- Braces an upright post against an air cylinder that pushes and pulls at the top of a robot's frame.
- Datum: centre of the stay's foot plate, on its top face. The plate is level steel, 110 x 45 x 6 mm, with an 8 mm hole at the datum that lets the air out of the stay as it is welded.
- Post: steel tube 30 x 2, upright, its axis 392 mm behind the datum and its foot at the same level. The stay's axis is to meet the post's 644 mm up.
- The cylinder acts 849 mm up, with 281 N backward or 173 N forward, shared by two posts with a stay each.
- Hosed daily.
- Four a year.

Left alone, a post would bend about 8 mm under its half of the push (140 N on 849 mm of 30 x 2 tube). The stay turns that bending into a pull along its own axis: 140 x 849 / 644 / sin 31.3° = 355 N. On 176 mm² that is 2 MPa, so strength doesn't set the section. I use the post's own 30 x 2 tube in S235, which gives a weld between like walls.

The axis is 754 mm long and leans 31.3°. The foot is mitred to that angle and sits flat on its plate. The top is coped to the post at the same angle. A second cut, parallel to the post and 5 mm short of its axis, takes off the thin ends that the saddle would leave.

Sawing and coping need no tooling. The stay is welded at both ends and painted with the frame.

The model, in CadQuery:

```python
"""Stay. The origin is the datum; z runs up the stay's own axis, from which the upright post leans 31.3 degrees toward +x."""

import math
import cadquery as cq

DECK_Z = 370
TUBE, WALL = 30, 2
POST_X = 28
STAY_X, STAY_TOP_Z, COPE_SHORT = 420, 1020, 5
PAD_T = 6
POST_Z = DECK_Z + PAD_T
STAY_L = math.hypot(STAY_X - POST_X, STAY_TOP_Z - POST_Z)
STAY_LEAN = math.degrees(math.atan2(STAY_X - POST_X, STAY_TOP_Z - POST_Z))


def ring(d, wall, z=0):
    return cq.Workplane("XY", origin=(0, 0, z)).circle(d / 2).circle(d / 2 - wall)


def mitre(z, degrees):
    """The ends, at x = -TUBE and x = TUBE, of a saw cut through the axis at z that rises by degrees toward +x."""
    rise = TUBE * math.tan(math.radians(degrees))
    return [(-TUBE, z - rise), (TUBE, z + rise)]


def cope(z, d, degrees=90):
    """The saddle for a tube d that crosses the axis at z, leaning from it toward +x."""
    lean = math.radians(degrees)
    plane = cq.Plane(origin=(0, 0, z), xDir=(0, 1, 0), normal=(math.sin(lean), 0, math.cos(lean)))
    return cq.Workplane(plane).workplane(offset=-4 * d).circle(d / 2).extrude(8 * d)


STAY_END = STAY_L - COPE_SHORT / math.sin(math.radians(STAY_LEAN))

between_mitres = (
    cq.Workplane("XZ")
    .polyline(mitre(0, -STAY_LEAN) + mitre(STAY_END, 90 - STAY_LEAN)[::-1])
    .close()
    .extrude(TUBE, both=True)
)

stay = (
    ring(TUBE, WALL, -TUBE)
    .extrude(STAY_L + 2 * TUBE)
    .intersect(between_mitres)
    .cut(cope(STAY_L, TUBE, STAY_LEAN))
)

result = stay
```
